- This is the fixed half of a folding joint in a drone's arm. The outer arm swings sideways through 130° and is locked for flight by a hand-turned sleeve.
- Datum: arm axis at the joint face, x = 0; x outward, z up.
- Inner arm tube: drawn, 32 mm outside and straying by 0.25 mm, ending at x = −27. It has a 3.3 mm hole in its underside at x = −43.
- Moving half: a flat face at x = 0, and a tongue 12 mm thick on a 5 x 22 mm upright pin at y = 14.
- Lock sleeve: internal M44 x 1.5 thread, engaging from x = −25 to −15. It arrives from the outer side.
- A 10 mm cable loom passes through and bends with the fold.
- Locked load: 41 N m of upward bending at the face.
- Outdoors, in spray.
- Quantity: 1,200 a year.

Socket, thread and cable way share one axis, so the piece is turned from 6061-T6. Slot, knuckles and stop face are milled afterwards.

The flat face at x = 0 takes the bending together with the sleeve, and the pin only guides. The nose ahead of the thread is 42.3 mm across, so the sleeve's thread slides over it. The tube is bonded in a 32.3 mm socket, 32 mm deep, which leaves room for adhesive round drawn tube. A flush rivet from below backs up the bond in a countersunk hole. The socket is 37 mm outside, and full thrust stresses it to less than 30 MPa.

The pin is pressed into a 4.97 mm hole. The slot is 12.3 mm wide for the 12 mm tongue. A bevel of 25° on this half makes the folded stop, with the same on its partner: 180 − 2 x 25 = 130°. The loom runs through an 18 mm bore with a flared mouth. On the pin's side, though, the slot cuts into the bore, back to its floor 7.8 mm behind the face, and there the loom rubs as the arm folds. Sharp edges would chafe it and need a round of at least 0.5 mm. So the bore widens to 20 mm over the slot's depth, from a step rounded to 0.8 mm, and the edges between bore and slot walls are rounded to 2 mm.

The part in build123d (millimetres):

```python
"""Hinge fork."""

import math
from collections import namedtuple
from build123d import *

TUBE_D = 32
TUBE_BOND = 0.3
LEAD = 0.5  # lead-in chamfers
PRESS = 0.03  # interference of a ground pin or shaft in a reamed hole
PITCH = {3: 0.5, 4: 0.7, 5: 0.8}
FOLD = 130
PIN_Y = 14
PIN_D = 5
KNUCKLE_R = 5
KNUCKLE_FILLET = 3.1
KNUCKLE_ROOM = 7.8
TONGUE_W = 12
TONGUE_PLAY = 0.3
WIRE_BORE = 18
WIRE_FLARE = 1.5
WIRE_ROOM_D = 20  # the loom's way over the slot's depth
STEP_ROUND, SLOT_ROUND = 0.8, 2  # they keep the step and the slot's walls from chafing the loom
FITTING_D = 37
FORK_L = 59
FORK_FLOOR = 27
FLUSH_X = 43
FLUSH_HOLE = 3.3
SINK_D, SINK_ANGLE = 8.5, 120  # countersink for the flush rivet; the moving half has the same, and the sleeve slides over that one
LOCK_THREAD = 44
LOCK_FROM = 25
LOCK_TO = 15
FLANGE_D = 42.3
UP = (Align.CENTER, Align.CENTER, Align.MIN)
PZ = (0, 0, 1)
NZ = (0, 0, -1)
Bore = namedtuple("Bore", "at way d depth kind", defaults=["plain"])  # kind: plain, sunk (for a flush rivet), tapped (through) or blind (tapped)


def sin(degrees):
    return math.sin(math.radians(degrees))


def cos(degrees):
    return math.cos(math.radians(degrees))


def tan(degrees):
    return math.tan(math.radians(degrees))


FORK_RIVET, TONGUE_RIVET = (Bore((side * FLUSH_X, 0, -FITTING_D / 2), PZ, FLUSH_HOLE, 3, "sunk") for side in (-1, 1))


def sink_depth(d):
    """How far down a flush rivet's countersink has narrowed to a diameter."""
    return (SINK_D - d) / 2 / tan(SINK_ANGLE / 2)


def drill(holes):
    """Cuts holes into the part being built; under a blind thread the tap drill runs on three pitches."""
    for at, way, d, depth, kind in holes:
        with Locations(Plane(at, z_dir=way)):
            Cylinder(d / 2, depth, align=UP, mode=Mode.SUBTRACT)
            if kind == "blind":
                Cylinder((d - PITCH[d]) / 2, depth + 3 * PITCH[d], align=UP, mode=Mode.SUBTRACT)
            if kind == "sunk":
                Cone(SINK_D / 2, d / 2, sink_depth(d), align=UP, mode=Mode.SUBTRACT)


def turn(profile, axis=Axis.Z, mode=Mode.ADD):
    """Revolves a closed profile of (radius, length) points about Z or X into the part being built."""
    about_z = axis == Axis.Z
    with BuildSketch(Plane.XZ if about_z else Plane.XY) as section:
        Polygon(*[(r, s) if about_z else (s, r) for r, s in profile], align=None)
    revolve(section.sketch, axis, mode=mode)


def near(vertices, *points):
    """The vertex nearest to each point."""
    return [vertices.sort_by_distance((*point, 0))[0] for point in points]


SEAT_R = (TUBE_D + TUBE_BOND) / 2
FORK_SOCKET = [(FITTING_D / 2 - LEAD, -FORK_L), (FITTING_D / 2, LEAD - FORK_L), (FITTING_D / 2, -LOCK_FROM),
               (LOCK_THREAD / 2 - 1, -LOCK_FROM), (LOCK_THREAD / 2, 1 - LOCK_FROM)]
FORK_NOSE = [(LOCK_THREAD / 2, -LOCK_TO - 1), (FLANGE_D / 2, -LOCK_TO), (FLANGE_D / 2, KNUCKLE_R)]
FORK_BORE = [(SEAT_R + LEAD, -FORK_L), (SEAT_R, LEAD - FORK_L), (SEAT_R, -FORK_FLOOR), (WIRE_BORE / 2 + 1, -FORK_FLOOR), (WIRE_BORE / 2, 1 - FORK_FLOOR)]


def wire_mouth(side):
    """The flared mouth of the loom's way, in the hinge half on that side of the pin."""
    return [(WIRE_BORE / 2, side * WIRE_FLARE), (WIRE_BORE / 2 + WIRE_FLARE, 0), (WIRE_BORE / 2 + WIRE_FLARE, -side * KNUCKLE_R)]


def hinge_outline(side):
    """A hinge half seen along its pin: the stop face, the knuckle, and the bevel that ends the fold."""
    bevel = (180 - FOLD) / 2
    with BuildSketch() as outline:
        corners = [(0, -LOCK_THREAD), (0, PIN_Y), (side * FORK_L, PIN_Y + FORK_L * tan(bevel)), (side * FORK_L, -LOCK_THREAD)]
        Polygon(*corners[::-side], align=None)
        with Locations((0, PIN_Y)):
            Circle(KNUCKLE_R)
        fillet(near(outline.vertices(), (0, PIN_Y - KNUCKLE_R), (side * KNUCKLE_R * cos(bevel), PIN_Y + KNUCKLE_R * sin(bevel))), KNUCKLE_FILLET)
    return outline.sketch


with BuildPart() as fork:
    turn([*FORK_SOCKET, *FORK_NOSE, *wire_mouth(-1)[::-1], *FORK_BORE[::-1]], Axis.X)
    extrude(hinge_outline(-1), amount=LOCK_THREAD, both=True, mode=Mode.INTERSECT)
    with BuildSketch(Plane.YZ.offset(-KNUCKLE_ROOM)) as slot:
        Circle(WIRE_ROOM_D / 2)
        Rectangle(LOCK_THREAD, TONGUE_W + TONGUE_PLAY, align=(Align.MIN, Align.CENTER))
        fillet(near(slot.vertices(), *[(WIRE_ROOM_D / 2, side * TONGUE_W / 2) for side in (-1, 1)]), SLOT_ROUND)
    extrude(amount=FORK_L, mode=Mode.SUBTRACT)
    fillet(fork.edges().filter_by(GeomType.CIRCLE).sort_by_distance((-KNUCKLE_ROOM, -WIRE_BORE / 2, 0))[0], STEP_ROUND)
    drill([Bore((0, PIN_Y, LOCK_THREAD / 2), NZ, PIN_D - PRESS, LOCK_THREAD), FORK_RIVET])

result = fork.part
```
